In a mopping robot a soft 6 mm wick carries water from the tank to a mist disc. This part holds the wick's head and lets a spring press it on the disc. Depths are from the mouth of the tank's port.
- Port: bore 9.2 mm, 13.5 mm deep; beyond its floor a hole of 7.8 mm leads into the tank.
- Keyway at the top of the port: 1.8 mm wide, 7 mm deep, reaching 5.2 mm from the axis.
- Spring: 8.8 mm outside, 12.3 mm long when free, 0.36 N/mm, standing on the port's floor. It should press with about 1 N.
- Disc: its back is 2.4 mm in front of the mouth.
- The wick's tail must always hang down into the water.
- When the owner takes the disc away, the part must stay in the port and keep its direction.
- Always wet. 100,000 a year.

1 N asks the spring for 1 / 0.36 = 2.8 mm of squeeze, so it must be 9.5 mm long in use. That puts the back of my flange 4 mm inside the mouth. The flange is 8.9 mm across, to slide in the port and cover the spring, and 3 mm long. With the disc away the spring pushes it out by 2.8 mm, and 1.2 mm of it is still in the port.

A key 1.6 mm wide on the flange runs in the keyway with 0.1 mm of play a side. It is as long as the flange, so it stays engaged too, and the wick's tail can't swing up.

Behind the flange a tube 7.5 mm across passes through the spring and the 7.8 mm hole. The part is 16 mm long in all. Its bore narrows from 5.7 to 5.4 mm and grips the 6 mm wick without cement; a chamfer at the front eases threading.

PP doesn't swell in water. It is moulded with walls of about 0.9 mm, parted at the flange.

The model, in FreeCAD:

```python
"""Wick tube. Grips the wick's head; the spring bears on its flange, and a key keeps the wick's tail downward. With the disc away, flange and key still stand in the port.
Z runs outward along the port's axis, with the port's mouth at z = 117.8; +Y is up."""

import FreeCAD as App
import Part
from FreeCAD import Vector
import math

DRAFT = 0.6


def lean(height, draft=DRAFT):
    return abs(height) * math.tan(math.radians(draft))


WICK_D = 6
TUBE_D, TUBE_FLANGE, TUBE_FLANGE_L, TUBE_L, TUBE_X = 7.5, 8.9, 3, 16, 116.8
KEY_W = 1.6
KEY_R = 5.1


def patch(at, length, width, z):
    x, y = at
    a, b = length / 2, width / 2
    return Part.makePolygon([
        Vector(x - a, y - b, z),
        Vector(x + a, y - b, z),
        Vector(x + a, y + b, z),
        Vector(x - a, y + b, z),
        Vector(x - a, y - b, z),
    ])


def rib(at, length, thick, z0, z1):
    """A rib from its root at z0 to its crest at z1, where it has the sizes given."""
    root = patch(at, length + 2 * lean(z1 - z0), thick + 2 * lean(z1 - z0), z0)
    crest = patch(at, length, thick, z1)
    return Part.makeLoft([root, crest], True, True)


def post(at, d, z0, z1, draft=DRAFT):
    """A round boss or cored hole from z0 to z1, where it is d across."""
    return Part.makeCone(d / 2 + lean(z1 - z0, draft), d / 2, abs(z1 - z0), Vector(*at, z0), Vector(0, 0, z1 - z0))


r, back = TUBE_D / 2, TUBE_X - TUBE_FLANGE_L
tube = Part.makeCone(r - 0.15, r, TUBE_L - TUBE_FLANGE_L, Vector(0, 0, TUBE_X - TUBE_L))
flange = post((0, 0), TUBE_FLANGE - 2 * lean(TUBE_FLANGE_L), back, TUBE_X)
key = rib((0, KEY_R / 2), KEY_W, KEY_R, back, TUBE_X)
tube = tube.multiFuse([flange, key]).removeSplitter()
tube = tube.cut(post((0, 0), WICK_D - 0.6, TUBE_X, TUBE_X - TUBE_L))
tube = tube.cut(post((0, 0), WICK_D - 0.4, TUBE_X, TUBE_X - 0.5, 45))

result = tube.removeSplitter()
Part.show(result)
```
